Halfway along the left side of a six-legged robot's hull, a bracket must carry an upright hip servo well clear of the wall. Take the shaft axis as origin, x forward, y outward and z up: the wall is at y −22.5 and ends at z 22.85, under the deck, with 2.5 mm pilot holes at x ±15, z 10.25 and at x 0, z −11.25; the servo's case, 22.8 × 12.2 mm, spans x −16.4 to 6.4 and z from −14, its ears rest at z 5.4 with holes at x 9 and −19, and 4 mm frame bars arrive from both sides at x ±10, y −13, z −11.75 and 18.25. The leg's fork, 11 mm wide and rounded about the shaft, passes above z 15 and below z −18.5 and turns on an M3 pivot beneath the servo; a foot 68 mm outside the axis pushes up with 7.5 N, the servo can stall at 0.34 N m, snow gets everywhere, and we build 30 a year.

The foot's push tips the bracket about its top edge: 7.5 N × 90 mm = 0.68 N m at the wall. Its lower end wants to pull away, so the third screw sits low, 34 mm under the top, where it sees about 20 N.

That screw lies behind the servo. It is driven through the empty pocket, and its head is sunk deep to bear on 3 mm of plastic. The two upper screws hold a 3 mm flange that spreads to 39 mm.

The body is a 20 mm wide PETG post, printed floor down. A gabled hollow toward the hull saves plastic between the bars' sockets and prints without support.

The servo slides in from outside with 0.2 mm play. Its front ear post is cut away underneath for the lead, and the floor stops 0.5 mm short of the fork.

CAD program (build123d, mm):

```python
"""Left middle mount."""

import math
from functools import cache
from types import SimpleNamespace as Sizes
from build123d import *

FIT = 0.2  # play a side in a printed pocket
LEAD = 0.4  # lead-in chamfer
SMALL = Sizes(d=2.2, pilot=1.9, clear=2.5, head=4.8)  # thread-forming screw 2.2
LARGE = Sizes(d=2.9, pilot=2.5, clear=3.3, head=6.2)  # thread-forming screw 2.9
TINY = Sizes(d=1.7, pilot=1.5, clear=1.9, head=3.6)  # thread-forming screw 1.7
INSERT_D = 4
ROD_HOLE = 4.3
ROD_SEAT = 6
MICRO = Sizes(length=22.8, width=12.2, mid=5, ear_length=32.4, ear_width=12.2, ear_holes=[(-9, 0), (19, 0)], ear_screw=SMALL,
              bottom=-14, seat=5.4, ear_top=7.4, top=10.5, hump_top=13.2, hump_d=11.6, spline_top=17, spline_d=4.8, teeth=20, thread=2,
              cheek_in=15, cheek_out=19, back=-18, idler_in=-18.5, idler_out=-22.5, lead_z=-11,
              hub_d=7, tip_d=4.6, arm=14, arm_cut=False, arm_t=1.6, horn_h=4.5, horn_holes=[7, 12.5], horn_screw=TINY, horn_pad=1.2)
LIFT_Z = 67  # hip lift axes above the floor
MIDDLE_HIP = (0, 72.5)
FORK_MID = (MICRO.cheek_out + MICRO.idler_out) / 2
SWING_Z = LIFT_Z - FORK_MID
LINK_END = -11.5
TUB_Y = 50
TUB_TOP = 91.6
RAIL_Y = 59.5
RAIL_Z = (57, 87)
POST_Y = 63.5
POST_R = 5
MOUNT_HALF, MOUNT_FLANGE, FLANGE_X = 10, 3, 19.5
MIDDLE_SCREW = (15, 79)
HEEL_SCREW_Z = 57.5  # a middle mount's third screw, behind its servo
X, Y, Z = Vector(1, 0, 0), Vector(0, 1, 0), Vector(0, 0, 1)
SIDES = (-1, 1)
CUT = Mode.SUBTRACT


def block(x, y, z, mode=Mode.ADD):
    """A box between two values on each axis."""
    with Locations((sum(x) / 2, sum(y) / 2, sum(z) / 2)):
        Box(abs(x[1] - x[0]), abs(y[1] - y[0]), abs(z[1] - z[0]), mode=mode)


def about(middle, size):
    return middle - size / 2, middle + size / 2


def outline(points, radius=0, grow=0):
    with BuildSketch() as sketch:
        Polygon(*points, align=None)
        if grow:
            offset(amount=grow, kind=Kind.INTERSECTION)
        if radius:
            fillet(sketch.vertices(), radius)
    return sketch.sketch


def pad(sketch, axis, span, mode=Mode.ADD, taper=0):
    """A sketch extruded along an axis from span[0] to span[1]; its coordinates are the two other axes."""
    plane, along = {"x": (Plane.YZ, X), "y": (Plane.XZ, Y), "z": (Plane.XY, Z)}[axis]
    faces = (Pos(along * span[0]) * plane.location * sketch).faces()
    direction = along if span[1] > span[0] else -along
    extrude([f if f.normal_at().dot(direction) > 0 else -f for f in faces], amount=abs(span[1] - span[0]), taper=taper, mode=mode)


def turned(profile, at=(0, 0, 0), along=Z, mode=Mode.ADD):
    """A profile (radius, height) revolved about a line."""
    plane = Plane(Vector(at), z_dir=along)
    revolve(plane.location * Plane.XZ.location * outline(profile), Axis(plane.origin, plane.z_dir), mode=mode)


def bore(at, along, d, depth, lead=LEAD):
    """A hole with a lead-in at its mouth."""
    mouth = [(d / 2 + lead, 0), (d / 2, lead)] if lead else [(d / 2, 0)]
    turned([(0, 0), *mouth, (d / 2, depth), (0, depth)], at, along, CUT)


def pilot(at, along, screw, depth):
    bore(at, along, screw.pilot, depth, (screw.d - screw.pilot) / 2)


def clearance(at, along, screw, depth, sink=0, lead=0):
    bore(at, along, screw.clear, depth, 0)
    if sink:
        bore(at, along, screw.head, sink, lead)


def servo_seat(s, joint=Location(), across=None, insert=True):
    """The pocket for a servo with its lead-in, the pilots for its ear screws and the hole for the idler's insert."""
    plane, across = Plane(joint), across or about(0, s.width + 2 * FIT)
    near, far = about(s.mid, s.length + 2 * FIT)
    floor, lip = s.bottom - 0.3, s.seat - LEAD
    section = outline([(near, floor), (far, floor), (far, lip), (far + LEAD, s.seat), (near - LEAD, s.seat), (near, lip)])
    extrude(joint * Pos(0, across[0], 0) * Plane.XZ.location * section, amount=across[1] - across[0], dir=plane.y_dir, mode=CUT)
    for x, y in s.ear_holes:
        pilot(plane.from_local_coords((x, y, s.seat)), -plane.z_dir, s.ear_screw, 8.2)
    if insert:
        bore(plane.from_local_coords((0, 0, s.back)), plane.z_dir, INSERT_D, floor - s.back, 0.2)


SWING_JOINT = Rot(0, 0, 180)  # a swing servo's case points aft


def post_sketch(y, z, radius):
    """A rail post's side: its upper corner at y[1] is round."""
    with BuildSketch() as sketch:
        Polygon((y[0], z[0]), (y[1] - math.copysign(1.5, y[1] - y[0]), z[0]), (y[1], z[0] + 1.5), (y[1], z[1]), (y[0], z[1]), align=None)
        fillet(sketch.vertices().sort_by_distance((y[1], z[1], 0))[0], radius)
    return sketch.sketch


def swing_cradle(wall, aft):
    """The floor and ear posts round a swing servo, from the wall behind it; the near post leaves room for the lead."""
    s, flank = MICRO, MICRO.width / 2
    near = s.length / 2 - s.mid + FIT
    block((aft, near), (wall, flank), (s.back, s.seat))
    pad(outline([(wall, s.seat), (flank, s.seat), (flank, 0), (-flank, -2 * flank), (wall, -2 * flank)]), "x", (near, -LINK_END))
    servo_seat(s, SWING_JOINT, across=(-flank, flank + FIT))


@cache
def make_left_middle_mount():
    s, y0 = MICRO, MIDDLE_HIP[1]
    wall, top, flank = TUB_Y - y0, TUB_TOP - SWING_Z, MICRO.width / 2
    screw_x, screw_z = MIDDLE_SCREW[0], MIDDLE_SCREW[1] - SWING_Z
    lobe = [(MOUNT_HALF, screw_z - 15), (FLANGE_X, screw_z - 5), (FLANGE_X, screw_z + 3), (MOUNT_HALF, top)]
    with BuildPart() as mount:
        pad(post_sketch((wall, POST_Y - y0), (s.back, top), POST_R + 1), "x", about(0, 2 * MOUNT_HALF))
        block(about(0, 2 * MOUNT_HALF), (POST_Y - y0 - 2, -flank - FIT), (s.back, s.seat))
        pad(outline(lobe + [(-x, z) for x, z in lobe[::-1]]), "y", (wall, wall + MOUNT_FLANGE))
        gable = [(MOUNT_HALF - 2.5, HEEL_SCREW_Z + 5 - SWING_Z), (MOUNT_HALF - 2.5, RAIL_Z[1] - 10 - SWING_Z), (2, RAIL_Z[1] - 4.5 - SWING_Z)]  # hollow toward the tub
        pad(outline(gable + [(-x, z) for x, z in gable[::-1]]), "y", (wall, POST_Y - y0 - 3), CUT)
        swing_cradle(POST_Y - y0, -s.mid - s.ear_length / 2 - 0.3)
        for k in SIDES:
            for z in RAIL_Z:
                bore((k * MOUNT_HALF, RAIL_Y - y0, z - SWING_Z), -k * X, ROD_HOLE, ROD_SEAT)
            clearance((k * screw_x, wall + MOUNT_FLANGE, screw_z), -Y, LARGE, MOUNT_FLANGE)
        clearance((0, -flank, HEEL_SCREW_Z - SWING_Z), -Y, LARGE, -flank - wall, -flank - wall - MOUNT_FLANGE)
    return mount.part


result = make_left_middle_mount()
```
